- Job: frames the opening in the end of a football game through which a child takes out the ball (34 mm), and covers the cut edge of the board.
- Opening: an oval 138 × 62 mm with full-round ends, lying flat, through 12 mm MDF.
- Datum: the board's outer face, on the oval's centre.
- Behind the board, a ball tray leaves 1.6 mm free outside the oval's edge, to 16 mm from the datum.
- Hands rub over it and tug at it; indoor use.
- It goes in from outside before the end of the game is glued up, and need not come out again.
- Yearly need: 20,000.

A snap fit saves screws on a face that everyone sees, so the rim is moulded in polypropylene, which can flex on the way in.

Its flange is 150 by 74 mm and 2.5 mm thick, 6 mm wider than the oval all round. The outer edge is rounded to 1.2 mm for the hands. The body has 0.3 mm of play in the oval and a 2 mm wall, which leaves 133 by 57 mm at the mouth.

Two barbs, each 30 mm wide, sit in the middle of the long straight sides. The sides can bow inwards there; the round ends couldn't. The barbs stand 0.8 mm beyond the oval's edge, half of the room behind the board, and catch 12.3 mm in, so a slightly thick board still snaps. Their tips end at 15 mm, clear of the tray. Each barb needs a slide in the mould.

The model, in FreeCAD:

```python
"""Pocket rim. Its flange lies on z = 0; two barbs catch behind the end wall."""

import math

import FreeCAD as App
import Part
from FreeCAD import Vector

BOARD = 12  # MDF; its oak decor foil and edge banding count as finish
OVAL_W = 138
OVAL_H = 62
MOULD_PLAY = 0.3
RIM_LIP, RIM_T, RIM_WALL = 6, 2.5, 2
RIM_BARB, RIM_BARB_W, RIM_BARB_L = 0.8, 30, 3


def slot(length, width, height):
    x, r = (length - width) / 2, width / 2
    outline = Part.Wire([
        Part.LineSegment(Vector(-x, -r, 0), Vector(x, -r, 0)).toShape(),
        Part.Arc(Vector(x, -r, 0), Vector(x + r, 0, 0), Vector(x, r, 0)).toShape(),
        Part.LineSegment(Vector(x, r, 0), Vector(-x, r, 0)).toShape(),
        Part.Arc(Vector(-x, r, 0), Vector(-x - r, 0, 0), Vector(-x, -r, 0)).toShape(),
    ])
    return Part.Face(outline).extrude(Vector(0, 0, height))


def tapered_slot(length, width, top, bottom, taper):
    """Slot of the given size at the top, narrowing towards the bottom."""
    x, r_top = (length - width) / 2, width / 2
    r_bottom = r_top - (top - bottom) * math.tan(math.radians(taper))
    middle = Part.Face(Part.makePolygon([
        Vector(-x, -r_bottom, bottom),
        Vector(-x, r_bottom, bottom),
        Vector(-x, r_top, top),
        Vector(-x, -r_top, top),
        Vector(-x, -r_bottom, bottom),
    ])).extrude(Vector(2 * x, 0, 0))
    ends = []
    for cx, angle in ((x, -90), (-x, 90)):
        centre = Vector(cx, 0, bottom)
        half_cone = Part.makeCone(r_bottom, r_top, top - bottom, centre, Vector(0, 0, 1), 180)
        half_cone.rotate(centre, Vector(0, 0, 1), angle)
        ends.append(half_cone)
    return middle.multiFuse(ends).removeSplitter()


def rim_opening():
    return tapered_slot(
        OVAL_W - 2 * (MOULD_PLAY + RIM_WALL),
        OVAL_H - 2 * (MOULD_PLAY + RIM_WALL),
        RIM_T,
        -BOARD - RIM_BARB_L,
        1,
    )


edge, catch, end = OVAL_H / 2, -BOARD - MOULD_PLAY, -BOARD - RIM_BARB_L

flange = slot(OVAL_W + 2 * RIM_LIP, OVAL_H + 2 * RIM_LIP, RIM_T)
flange = flange.makeFillet(1.2, [e for e in flange.Edges if e.BoundBox.ZMin > RIM_T - 0.01])

collar = tapered_slot(OVAL_W - 2 * MOULD_PLAY, OVAL_H - 2 * MOULD_PLAY, 0, end, 0.6)

profile = [(edge - 1, catch), (edge - 1, end), (edge - 0.6, end), (edge + RIM_BARB, catch - 0.5), (edge + RIM_BARB, catch)]
barb = Part.Face(
    Part.makePolygon([Vector(-RIM_BARB_W / 2, y, z) for y, z in profile + profile[:1]])
).extrude(Vector(RIM_BARB_W, 0, 0))

rim = flange.multiFuse([collar, barb, barb.mirror(Vector(0, 0, 0), Vector(0, 1, 0))])
rim = rim.removeSplitter().cut(rim_opening()).removeSplitter()

result = rim
Part.show(result)
```
